- Job: carry the foam bumper round the nose of a driverless truck, and come off with it for wheel changes.
- Datum: floor under the steering axis; the nose points to -y.
- The foam's inner face follows the hull: sides at x ±510, nose at y -237 with a crown of R1,700, corners R195.
- Hull base plate top at z 65, deck underside at z 255. The part slides out forwards between them.
- Ballast in the nose stands 12 mm within that outline. Side sills begin at y 268.
- A 320 mm wide lug, bolted under the deck at the nose, joins the part's inner face.
- A 5 mm sensor lead from inside enters the foam on the -x side at y 250, z 106.
- Impact: 4,480 kg at 0.25 m/s, 140 J, mostly taken by the foam.
- Indoors; 60 a year.

The foam needs a stiff face of the hull's own shape that still slides out of a 190 mm slot. A band 188 mm high leaves 1 mm above and below.

I cut it as a flat strip from 10 mm S235 and roll it. The tightest inside radius is 185 mm, over eighteen times the thickness, so it rolls cold without a die. Ten millimetres also leaves 2 mm to the ballast behind.

The ends stop at y 266, 2 mm short of the sills, which leaves them room as the band slides home. The long sides give the foam bonding area well behind the corners. One 10 mm hole on the -x side, 40 mm above the lower edge, passes the sensor lead with room to spare. That lead ties the foam to the truck, and here the band as drawn fails: even unplugged, the 5 mm lead is carried forward by the closed hole into the 2 mm beside the ballast, where it jams and tears. The hole must become a 10 mm slot that runs out at the band's end, and the lead needs a plug inside the hull with 150 mm of slack. Then, with the lug's bolts out, the band is drawn 150 mm forward, the plug is parted in the gap that opens behind it, and the foam's half of the lead is lifted out of the slot before the band goes on.

The model, in CadQuery:

```python
"""Bumper backing. It slides out between base plate and deck with the bumper, once the two bolts of its lug are out and the sensor lead is unplugged and clear of the band; for that, the lead's hole must become a slot open at the band's end.

Here z 0 is the band's lower edge, 66 mm above the floor; x and y are the truck's.
"""

import math
import cadquery as cq

FLOOR_GAP = 40
BASE_Z, DECK_Z = (FLOOR_GAP, 65), (255, 270)  # plate thicknesses
HULL_X, HULL_NOSE, HULL_CROWN, HULL_CORNER, HULL_T = 510, -237, 1700, 195, 10
SILL_Y = (268, 620)
BACKING_Z, BACKING_END = (BASE_Z[1] + 1, DECK_Z[0] - 1), SILL_Y[0] - 2
STRIP_Z = (92, 120)
STRIP_LEAD_Y, STRIP_LEAD_D = 250, 10


def mid(span):
    return (span[0] + span[1]) / 2


def size(span):
    return span[1] - span[0]


def crown_angle(half, crown, corner):
    return math.asin((half - corner) / (crown - corner))


def backing_block(inset):
    """The full block within the hull's outline, set in at the sides and nose."""
    a = crown_angle(HULL_X, HULL_CROWN, HULL_CORNER)
    half, crown, corner = HULL_X - inset, HULL_CROWN - inset, HULL_CORNER - inset
    crown_y = HULL_NOSE + HULL_CROWN
    corner_x = HULL_X - HULL_CORNER
    corner_y = crown_y - (HULL_CROWN - HULL_CORNER) * math.cos(a)
    halfway = math.pi / 4 + a / 2  # from the nose direction to the middle of the corner
    bend_x = corner_x + corner * math.sin(halfway)
    bend_y = corner_y - corner * math.cos(halfway)
    join_x, join_y = crown * math.sin(a), crown_y - crown * math.cos(a)
    return (
        cq.Workplane("XY")
        .moveTo(-half, BACKING_END)
        .lineTo(-half, corner_y)
        .threePointArc((-bend_x, bend_y), (-join_x, join_y))
        .threePointArc((0, crown_y - crown), (join_x, join_y))
        .threePointArc((bend_x, bend_y), (half, corner_y))
        .lineTo(half, BACKING_END)
        .close()
        .extrude(size(BACKING_Z))
    )


band = backing_block(0).cut(backing_block(HULL_T))

# lead of the contact strip
lead_hole = (
    cq.Workplane("YZ", origin=(-HULL_X, 0, 0))
    .center(STRIP_LEAD_Y, mid(STRIP_Z) - BACKING_Z[0])
    .circle(STRIP_LEAD_D / 2)
    .extrude(HULL_X)
)

result = band.cut(lead_hole)
```
